- Underside of a survey drone's removable port wing panel.
- Datum, in the panel's own plane: x outboard from the aircraft's middle, y aft from the nose.
- It starts at x = 258.6. A separate tip begins on a line from (931, 473) to (967, 574).
- The aileron turns about a line from (387, 560) to (948, 553) and needs the space behind it.
- Ribs are bonded inside at x = 384, 520, 668 and 812, and a rear web 8 mm ahead of the hinge line.
- The upper skin is bonded to it along nose and trailing edge. Each skin stops 0.09 mm from the chord plane, z = 0, to leave room for the glue.
- The servo bay's frame is 36.6 × 52.6 mm, centred on (641.9, 504.8) with its short sides parallel to the hinge line, and sits flush.
- A wing bolt with a 5.7 mm head is reached from below at (266, 492).
- Air pressure: about 71 Pa in cruise, four times that in a pull-up.
- Sun, −5 to 40 °C; low mass; cheap tooling.
- 120 a year.

At about 700 mm long this is too large for cheap printing and too few a year for an injection tool. ASA sheet, vacuum-formed in a hollow tool, gives a true outer surface that stands sunlight.

The wall is 1 mm, to save mass. Between ribs 146 mm apart, cruise pressure bows a flat panel by about 0.044 × 0.000071 × 146⁴/2000 = 0.7 mm. That is acceptable in cruise, but the bow in a 4 g pull-up has to be tested.

The sheet is formed whole and then trimmed, so every opening is accurate to the outside:

- The aileron's cut-out runs 1.6 mm ahead of the hinge line and 1.2 mm past each end. Its two front corners are rounded to 1.5 mm, since the skin can crack at a sharp one. The rounding still clears the aileron.
- The servo opening is 36.8 × 52.8 mm with rounded corners, which leaves 0.1 mm round the frame for glue and no sharp corner to crack.
- A 7 mm hole clears the bolt's head.

The model, in FreeCAD:

```python
"""Port outer lower skin."""

import FreeCAD as App
import Part
from FreeCAD import Vector
import math

SKIN = 1.0
BOND = 0.1
SEAM = 0.5
PARTING = 0.09  # each formed half stops this far from its parting plane
FLAP_COVE = 1.6
CUT_CORNER = 1.5  # radius of the aileron cut-out's front corners, where a sharp one can crack the skin
OUTER_STATIONS = 16
ROOT_X = 66
BOOM_X = 240
BAND = 18
PANEL_X = BOOM_X + BAND
WING = [(40, 348, 642, 27, 0), (66, 356, 628, 26.5, 0), (100, 365, 612, 25.5, 0), (140, 374, 600, 24.3, 0),
        (180, 379, 594, 23.4, 0), (210, 381, 592, 23, 0), (270, 381, 592, 23, 0), (380, 383, 592, 22.5, 0),
        (500, 388, 592, 21.5, 0), (620, 399, 591, 19.8, 0), (730, 414, 588, 17.6, 0), (830, 437, 584, 14.6, 0),
        (890, 458, 580, 12.2, 0), (930, 475, 577, 10.2, 0), (968, 497, 574, 7.4, 0), (982, 513, 572, 5.6, 2),
        (992, 531, 569, 3.2, 6), (997, 551, 563, 0.7, 10)]
BELLY_SLOPE, BELLY_FLAT = 0.034, 0.3  # the underside is flat aft of this share of the chord
TIP_JOINT = ((931, 473), (967, 574))  # the tip cap's edge, in plan
AILERON_ENDS, AILERON_MID = ((387, 560), (948, 553)), 668  # hinge line in plan, its middle
TONGUE_Y = 492
COVER = (34, 50, 1.2)
BAY_RIM = 1.3


def table(rows, s):
    """The columns of rows at s, on curves that pass through the rows and never overshoot them."""
    k = min(max(sum(r[0] <= s for r in rows) - 1, 0), len(rows) - 2)
    step = rows[k + 1][0] - rows[k][0]
    t = (s - rows[k][0]) / step

    def slope(j, i):
        near = rows[max(j - 1, 0):j + 2]
        sides = [(b[i] - a[i]) / (b[0] - a[0]) for a, b in zip(near, near[1:])]
        p, q = sides[0], sides[-1]
        return 2 * p * q / (p + q) if p * q > 0 else 0

    return [(1 + 2 * t) * (1 - t) ** 2 * rows[k][i] + t * t * (3 - 2 * t) * rows[k + 1][i]
            + t * (1 - t) * step * ((1 - t) * slope(k, i) - t * slope(k + 1, i)) for i in range(1, len(rows[0]))]


def steps(a, b, count):
    return [a + (b - a) * k / count for k in range(count + 1)]


def grown(surface, s, u, by):
    """The point of a section on the surface that lies 'by' outside the given one. Sections run anticlockwise."""
    a, b = surface(s, u)
    if not by:
        return a, b
    (a0, b0), (a1, b1) = surface(s, u - 1e-4), surface(s, u + 1e-4)
    (a2, b2), (a3, b3) = surface(s - 2, u), surface(s + 2, u)
    run = math.hypot(a1 - a0, b1 - b0)
    na, nb = (b1 - b0) / run, (a0 - a1) / run
    by *= min(math.hypot(1, ((a3 - a2) * na + (b3 - b2) * nb) / 4), 2.5)
    return a + by * na, b + by * nb


def along_chord(u):
    return 1 - math.cos(math.pi * u / 2)


def thickness(c):
    """Four-digit aerofoil thickness at the share c of the chord, 1 at its greatest."""
    return 2.969 * math.sqrt(c) - 1.26 * c - 3.516 * c ** 2 + 2.843 * c ** 3 - 1.036 * c ** 4


def underside(c):
    return -BELLY_SLOPE * (1 - c) * math.sqrt(1 - (1 - min(c / BELLY_FLAT, 1)) ** 3)


def wing(x, u):
    """y and z round the wing's hollow: u is -1 at the trailing edge above, 0 at the nose and 1 at the trailing edge below."""
    nose, tail, high, droop = table(WING, x)
    c = along_chord(u)
    return nose + c * (tail - nose), (high * thickness(c) if u < 0 else (tail - nose) * underside(c)) - droop


def reach_at(surface, s, y):
    nose, tail = surface(s, 0)[0], surface(s, 1)[0]
    return 2 / math.pi * math.acos(1 - (y - nose) / (tail - nose))


def depth(surface, s, y):
    """The lower and the upper side of an aerofoil's hollow at y."""
    u = reach_at(surface, s, y)
    return surface(s, u)[1], surface(s, -u)[1]


def foil(surface, s, u, by):
    """As grown(), but the trailing edge keeps its place and only thickens."""
    if abs(u) > 0.999:
        a, b = surface(s, u)
        return a, b - by * math.copysign(1, u)
    a, b = grown(surface, s, u, by)
    return (a, b) if abs(u) > 1e-9 else (a, surface(s, 0)[1])


def spline(points):
    curve = Part.BSplineCurve()
    curve.interpolate(Points=[Vector(*p) for p in points], Parameters=[float(k) for k in range(len(points))])
    return curve.toShape()


def closed(*runs):
    """A wire of splines through each run of points, joined by straight lines."""
    edges = []
    for run, following in zip(runs, runs[1:] + runs[:1]):
        edges.append(spline(run))
        edges.append(Part.LineSegment(Vector(*run[-1]), Vector(*following[0])).toShape())
    return Part.Wire(edges)


def rounded(points):
    """An upright block, 30 to each side of the chord plane, from corners (a, b, radius)."""
    corners = [Vector(a, b, -30) for a, b, _ in points]
    block = Part.Face(Part.makePolygon(corners + corners[:1])).extrude(Vector(0, 0, 60))
    for a, b, r in points:
        if r:
            corner = Vector(a, b, 0)
            block = block.makeFillet(r, [e for e in block.Edges if (e.CenterOfMass - corner).Length < 1e-3])
    return block


def hinge_point(x):
    """The aileron's hinge at x: a straight line through the middle of the wing's depth at both ends."""
    a, b = (Vector(at, y, sum(depth(wing, at, y)) / 2) for at, y in AILERON_ENDS)
    return a + (b - a) * ((x - a.x) / (b.x - a.x))


HINGE_WAY = (hinge_point(1) - hinge_point(0)).normalize()
HINGE_UP = HINGE_WAY.cross(Vector(0, 1, 0)).normalize()
HINGE = App.Placement(hinge_point(AILERON_MID), App.Rotation(HINGE_WAY, HINGE_UP.cross(HINGE_WAY), HINGE_UP, "ZXY"))
BAY_OFFSET = (-25.5, -52)  # the servo bay's middle from the hinge line's middle
_bay = HINGE.multVec(Vector(*BAY_OFFSET, 0))
BAY = HINGE * App.Placement(Vector(*BAY_OFFSET, depth(wing, _bay.x, _bay.y)[0] - SKIN - PARTING - _bay.z),
                            App.Rotation(Vector(1, 0, 0), math.degrees(BELLY_SLOPE)))
BOLT_XS = (ROOT_X + 8, PANEL_X + 8)
OUTER_SPAN = (PANEL_X + SEAM + 0.1, TIP_JOINT[1][0] + 1)


def skin_line(x, side, by):
    """Points from nose to trailing edge on the skin above (side 1) or below (side -1) the chord plane."""
    return [(x, y, z + side * PARTING) for y, z in (foil(wing, x, -side * u, by) for u in steps(0, 1, 14))]


def hollow_line(x, side):
    """Points back from trailing edge to nose on the skin's inside."""
    points = [(along_chord(u), *wing(x, -side * u)) for u in steps(1, 0, 14)]
    return [(x, y, side * max(side * z + share ** 2 * PARTING, PARTING)) for share, y, z in points]


def skin(span, side, count):
    sections = [closed(skin_line(x, side, SKIN), hollow_line(x, side)) for x in steps(*span, count)]
    return Part.makeLoft(sections, True, False, False, 8)


def tip_cut():
    """What lies outboard of the tip joint, in plan."""
    (x0, y0), (x1, y1) = TIP_JOINT
    dx, dy = x1 - x0, y1 - y0
    return rounded([(x0 - dx, y0 - dy, 0), (1100, y0 - dy, 0), (1100, y1 + dy, 0), (x1 + dx, y1 + dy, 0)])


def aileron_cut():
    """What the aileron takes out of the skins, in plan."""
    x0, x1 = AILERON_ENDS[0][0] - 1.2, AILERON_ENDS[1][0] + 1.2
    return rounded([(x0, hinge_point(x0).y - FLAP_COVE, CUT_CORNER), (x1, hinge_point(x1).y - FLAP_COVE, CUT_CORNER),
                    (x1, 620, 0), (x0, 620, 0)])


def bay_outline():
    """The opening for the servo bay's frame, in plan."""
    rim = BAY_RIM + BOND
    points = [BAY.multVec(Vector(sx * (COVER[0] / 2 + rim), sy * (COVER[1] / 2 + rim), 0))
              for sx, sy in ((-1, -1), (1, -1), (1, 1), (-1, 1))]
    return rounded([(c.x, c.y, 3 + rim) for c in points])


BOLT_HOLE = 7  # in the lower skins, for the wing bolts' heads

result = skin(OUTER_SPAN, -1, OUTER_STATIONS)
result = result.cut(tip_cut())
result = result.cut(aileron_cut())
result = result.cut(bay_outline())
result = result.cut(Part.makeCylinder(BOLT_HOLE / 2, 25, Vector(BOLT_XS[1], TONGUE_Y, -20)))
Part.show(result)
```
